The ship's umbilical ends in an oil-filled box of 900 kg on the back of a seabed machine, and something must carry it across two parallel beams. The beams' top plates are level, and each is 440 wide with its middle 600 from the centre plane. Measured from the seat's own middle, the box has four M24 × 90 bolts at 390 fore and aft and 250 to either side. They pass a foot 50 thick, which is 860 long and 640 wide. The umbilical's earth needs an M12 stud clear of the box, whose body is 900 wide. Lifting doubles the weight. One a year, in sea water.

The seat bridges a gap of 760 between the beams. I use S355 plate, 51 thick, flame-cut to 900 × 1,600 with corners of 60, and weld it down. It ends 20 inside the beams' outer edges, which leaves room for the fillet weld, and it is 20 longer than the box's foot at each end.

The threads set the thickness. The M24 bolts reach 40 into the plate, 1.7 diameters, so the four holes are tapped and nobody has to hold nuts underneath. In bending the plate is barely used: 17.7 kN in mid-span gives 3.4 kN·m, or 9 MPa.

The earth stud's M12 thread sits 200 along and 680 out, 230 beyond the side of the box, where a spanner and a cable lug have room.

The model, in FreeCAD:

```python
"""Termination seat."""

import FreeCAD as App
import Part
from FreeCAD import Vector

T50 = 50.8
KEEL_Y = 600
KEEL = 400
EARTH_STUD = (200, -680)  # on the termination box's seat


def holes(d, spots):
    return [Part.makeCylinder(d / 2, T50 + 2, Vector(x, y, -1)) for x, y in spots]


def feet(xs, y, half):
    """The two bolts of each unit in a row."""
    return [(x + d, y) for x in xs for d in (-half, half)]


width = 900
length = 2 * KEEL_Y + KEEL

plate = Part.makeBox(width, length, T50, Vector(-width / 2, -length / 2, 0))
corners = [e for e in plate.Edges if e.BoundBox.ZLength > T50 / 2]
plate = plate.makeFillet(60, corners)

tools = holes(24, feet([0], -250, 390) + feet([0], 250, 390))
tools += holes(12, [EARTH_STUD])

result = plate.cut(tools)
Part.show(result)
```
